- Joins a wafer robot's lift carriage to its guide blocks. Datum: centre line, front face, deck, lift down; x right, z up.
- Guide blocks behind: 34 mm wide, 61.4 long (steel 39.4), M4 on 26 mm squares, at x ±55, z 60 and 123. The right pair sets the lift tube upright.
- In front: shelf, z 84 to 104, M6 threads x ±46 and ±70, z 94, 5 mm dowels x ±58, a 64 mm tongue reaching 12 back; gussets, M5 (±55, z 42 and 62); cable arm, M4 (±11, z 58).
- Lift tube: flange 150 mm, axis 67.5 mm ahead, lowered from above.
- Buffers, 20 mm across: lower x ±20, face z 25; upper x ±80, face z 488. Stroke 330 mm, plus 2 at each end.
- Load: 255 N on the tube's axis, carried by the ball nut on the shelf (x −97, 35.5 mm ahead). The guide blocks take the moments: 255 N × 97 mm = 25 N m sideways, to the right, and 255 N × 32 mm = 8 N m forward. Stretched arms add about 28 N m (estimate) their own way: 36 N m forward, or 53 N m sideways when they reach to the right.
- 300 a year.

Height is fixed by the column: 488 − 25 mm between buffers, less 334 mm of travel, leaves 129 mm. The guide blocks just fit, with 1.6 mm between them.

The tube's flange reaches 7.5 mm behind the front face, where it is 65 mm wide. A notch 72 mm wide, open at the top, lets it come down and takes the shelf's tongue. That leaves no metal in the middle for the upper buffers, so they strike the shoulders; 180 mm spans both.

Two pads stand 3 mm proud at the rear, beside the right-hand blocks. Those blocks are pushed against them, and so the tube stands parallel to the rail. Pads and block seats are milled in one set-up.

Shelf and gusset screws come from behind, partly under the guide blocks, so their heads are sunk. In 12 mm of 6061 the M6 counterbores leave 5.5 mm under the head. The blocks' own screws enter from the front.

The part in build123d (millimetres):

```python
"""Carriage back. Its front face is y = 0, and its lower edge z = 0, 27 mm above the deck; the shelf's tongue lies in the notch. The right rail's blocks are pushed against two datum pads, which set the tube upright."""

from build123d import *

STROKE = 330
OVERRUN = 2  # from each end of the stroke to the buffers
PIN_GRIP = 0.02
DOWEL_D, DOWEL_L, DOWEL_SUNK = 5, 16, 9  # ISO 2338
CLEAR = {2: 2.4, 2.5: 2.9, 3: 3.4, 4: 4.5, 5: 5.5, 6: 6.6, 8: 9}
HEAD_BORE = {3: 6.2, 4: 7.6, 5: 9.5, 6: 11}


def grid(xs, ys):
    return [(x, y) for x in xs for y in ys]


def both(*sizes):
    return [side * size for size in sizes for side in (-1, 1)]


HEIGHT = 510
BASE_T = 15
TOP_T = 12
TOP_Z = HEIGHT - TOP_T
RAIL_X = 55
BLOCK_W = 34
BLOCK_STEEL = 39.4
BLOCK_Z = [60, 123]
BLOCK_HOLES = grid(both(13), both(13))
BLOCKS = grid(both(RAIL_X), BLOCK_Z)
BLOCK_SCREWS = [(x + u, z + v) for x, z in BLOCKS for u, v in BLOCK_HOLES]
BUFFER_H = 10
BACK_W, BACK_T, BACK_NOTCH, BACK_DATUM = 180, 12, 72, 3
BACK_Z0, BACK_Z1 = BASE_T + BUFFER_H + OVERRUN, TOP_Z - BUFFER_H - OVERRUN - STROKE
SHELF_Z = 84
SHELF_T = 20
SHELF_SCREWS = grid(both(46, 70), [SHELF_Z + SHELF_T / 2])
SHELF_DOWELS = grid(both(58), [SHELF_Z + SHELF_T / 2])
GUSSET_BACK_Z = [42, 62]
LINER_HEAD = 8
LINER_Z = 54
LINER_ARM_SCREWS = grid(both(11), [LINER_Z + LINER_HEAD / 2])
UP = (0, 0, 0)
DOWN = (180, 0, 0)
FRONT = (90, 0, 0)
REAR = (-90, 0, 0)
UNDER = (Align.CENTER, Align.CENTER, Align.MAX)
CUT = Mode.SUBTRACT


def spots(points, level, way=UP):
    """Places on the face at level that looks that way; points are its two other coordinates."""
    axis = 2 if way in (UP, DOWN) else 1 if way in (FRONT, REAR) else 0
    return [Location((*p[:axis], level, *p[axis:]), way) for p in points]


def drill(places, d, depth, point=False):
    with Locations(*places):
        Cylinder(d / 2, depth, align=UNDER, mode=CUT)
        if point:
            with Locations((0, 0, -depth)):
                Cone(0, d / 2, 0.3 * d, align=UNDER, mode=CUT)


def counterbore(places, m, sink, depth):
    drill(places, CLEAR[m], depth)
    drill(places, HEAD_BORE[m], sink)


def dowel_hole(places, d=DOWEL_D, length=DOWEL_L, sunk=DOWEL_SUNK):
    """Reamed for its free end."""
    drill(places, d + PIN_GRIP, length - sunk + 1, point=True)


def block(xs, ys, zs, mode=Mode.ADD):
    with Locations((sum(xs) / 2, sum(ys) / 2, sum(zs) / 2)):
        Box(xs[1] - xs[0], ys[1] - ys[0], zs[1] - zs[0], mode=mode)


def panel(xs, ys, radius):
    with BuildSketch() as shape:
        with Locations((sum(xs) / 2, sum(ys) / 2)):
            RectangleRounded(xs[1] - xs[0], ys[1] - ys[0], radius)
    return shape.sketch


def face(points, level, way):
    return spots([(x, z - BACK_Z0) for x, z in points], level, way)

with BuildPart() as back:
    block(both(BACK_W / 2), (0, BACK_T), (0, BACK_Z1 - BACK_Z0))
    for z in BLOCK_Z:
        block((RAIL_X + BLOCK_W / 2, BACK_W / 2), (BACK_T, BACK_T + BACK_DATUM), [z - BACK_Z0 + end for end in both(BLOCK_STEEL / 2)])
    extrude(Plane.XZ * panel(both(BACK_NOTCH / 2), (SHELF_Z - BACK_Z0, BACK_Z1), 4), BACK_T, both=True, mode=CUT)
    counterbore(face(BLOCK_SCREWS, 0, FRONT), 4, 4.5, BACK_T)
    counterbore(face(SHELF_SCREWS, BACK_T, REAR), 6, 6.5, BACK_T)
    dowel_hole(face(SHELF_DOWELS, 0, FRONT))
    counterbore(face(grid(both(RAIL_X), GUSSET_BACK_Z), BACK_T, REAR), 5, 5.5, BACK_T)
    counterbore(face(LINER_ARM_SCREWS, BACK_T, REAR), 4, 4.5, BACK_T)

result = back.part
```
